A radio box hangs under the top of a robot's mast, open at the bottom. A lid closes it from below and carries the radio. This part forms the rim that the lid seals against.

- The box measures 300 by 190 mm outside. Its long walls are 1.2 mm steel, its ends 1.5 mm; all stand on this part and are welded to it.
- The lid is a 2 mm aluminium plate of 300 by 190 mm. With the radio it weighs about 0.5 kg.
- A 3 mm foam gasket lies between, to be squeezed evenly to 2 mm.
- The radio, 70 by 114 mm over its ears, passes through with the lid, and a hand must reach in to the stop button's terminals.
- The lid comes off with hand tools, many times, without access from inside.
- Rain and spray to IP54. 200 are needed a year.

The gasket needs a flat, unbroken face and even pressure, so I make the rim in one piece: a frame of 1.5 mm S235, laser-cut, 300 by 190 mm outside with an opening of 260 by 150 mm. That leaves a face 20 mm wide all round, and room for the radio and a hand.

A thread in 1.5 mm sheet would have two turns. Ten 6 mm holes therefore take closed M4 rivet nuts, which are set from below and let no water in. Their heads are as thick as the squeezed foam, so the lid comes to rest at the right gap.

The holes lie 9 mm from the outer edge, which keeps the nuts clear of the box's walls, and at most 115 mm apart. The edges that a hand meets get a 0.3 mm chamfer; the inner face's outline is left sharp for the weld.

The part in FreeCAD (millimetres):

```python
"""Box flange."""

import FreeCAD as App
import Part
from FreeCAD import Vector

SKIN = 1.5
RIVET_NUT = {4: (6, 9, 3, 15), 5: (7, 10, 5, 17)}  # hole, head, plain neck, length under the head
EDGE_BREAK = 0.3  # chamfer on the cut edges of plates that are too large to tumble
BOX_W = 300
BOX_D = 190
BOX_RIM = 20
BOX_FLANGE = (BOX_W, BOX_D, 1)
BOX_MOUTH = (BOX_W - 2 * BOX_RIM, BOX_D - 2 * BOX_RIM, 6)
LID_SCREWS = [(x, y) for x in (-115, 0, 115) for y in (-86, 86)] + [(x, y) for x in (-141, 141) for y in (-45, 45)]


def rounded_plate(width, depth, radius):
    """Plate centred on the origin, with rounded corners."""
    plate = Part.makeBox(width, depth, SKIN, Vector(-width / 2, -depth / 2, 0))
    corners = [e for e in plate.Edges if abs(e.CenterOfMass.z - SKIN / 2) < 0.01]
    return plate.makeFillet(radius, corners)


def pierce(piece, points, d, reach=300):
    """Through holes in the piece."""
    return piece.cut([Part.makeCylinder(d / 2, 2 * reach, Vector(x, y, -reach)) for x, y in points])


def at_mouth(edge):
    c = edge.CenterOfMass
    return abs(c.x) < BOX_MOUTH[0] / 2 + 0.1 and abs(c.y) < BOX_MOUTH[1] / 2 + 0.1


flange = rounded_plate(*BOX_FLANGE).cut(rounded_plate(*BOX_MOUTH))
outer = [e for e in flange.Edges if e.CenterOfMass.z < 0.01]
inner = [e for e in flange.Edges if e.CenterOfMass.z > SKIN - 0.01]
flange = flange.makeChamfer(EDGE_BREAK, outer + [e for e in inner if at_mouth(e)])  # the inner face's outline lies in the weld
flange = pierce(flange, LID_SCREWS, RIVET_NUT[4][0])

result = flange
Part.show(result)
```
